- Limits the rotation of a servo's output gear by running against two nylon seats in the cover.
- Gear: brass wheel 2.8 mm thick, through hole Ø1.2, 3.15 mm from the axis. Take its top face as z = 0. Round the axis a hub of Ø4.4 stands on it, up to z = 1.4.
- Seats: hollow cylinders of 0.9 mm radius, reaching down to z = 0.3. The cover's ceiling is at z = 1.6.
- The gear can rise 0.2 mm.
- The motor can drive 0.211 N m into the stop.
- It must never work loose among the gears. One per servo, 300,000 servos a year.

At 3.15 mm from the axis, 0.211 N m becomes 67 N. Nylon is the weak partner, so the pin gets a head that fills the seats: 1.8 mm across and 1.3 mm high. It touches over 1.0 mm of height and still clears the ceiling by 0.1 mm when the gear has risen. Between head and hub 3.15 - 0.9 - 2.2 = 0.05 mm is left, so the head can't be any broader.

The force acts about 0.8 mm above the wheel. On a 1.2 mm shank that gives 67 x 0.8 / 0.17 = 315 MPa, well within a 10.9 class steel. Cold heading in 23MnB4 makes head and shank in one blow sequence, with hardening after it.

The shank is knurled to 1.25 mm and pressed into the 1.2 mm hole. It is 2.4 mm long, so it ends inside the 2.8 mm wheel and nothing scrapes below. The head's underside is the press stop, and a 0.1 mm chamfer starts the shank straight.

The part in CadQuery (millimetres):

```python
"""Stop pin. z = 0 is the underside of the head."""

import cadquery as cq

UPPER_SEAM = 14.7
GAP = 0.15

PIN_END_PLAY, SPINDLE_END_PLAY, OUTPUT_END_PLAY = 0.25, 0.1, 0.2  # of gears 1 and 3, of gear 2, and of the output; all are drawn at their lowest
WHEEL_GAP = 0.35  # between wheels that overlap: more than the lower one can rise
WHEEL_1_TOP = UPPER_SEAM + GAP + 0.6
WHEEL_2_TOP = WHEEL_1_TOP + WHEEL_GAP + 0.6
PINION_2_TOP = WHEEL_2_TOP + 1.9
WHEEL_3_TOP = WHEEL_2_TOP + WHEEL_GAP + 1.3
PINION_3_TOP = WHEEL_3_TOP + 4.5
OUTPUT_WHEEL_TOP = PINION_2_TOP + SPINDLE_END_PLAY + 2.8
KNURL = 0.05
EDGE = 0.1
CEILING = PINION_3_TOP + PIN_END_PLAY  # of tower and lobe
HUB_TOP = CEILING - OUTPUT_END_PLAY
STOP_D = 1.2
STOP_L = 2.4
STOP_HEAD_D = 1.8
STOP_HEAD_H = HUB_TOP - EDGE - OUTPUT_WHEEL_TOP

pin = (
    cq.Workplane("XY")
    .circle(STOP_HEAD_D / 2)
    .extrude(STOP_HEAD_H)
    .faces("<Z")
    .workplane()
    .circle((STOP_D + KNURL) / 2)  # knurled
    .extrude(STOP_L)
    .faces("<Z")
    .edges()
    .chamfer(EDGE)
)

result = pin
```
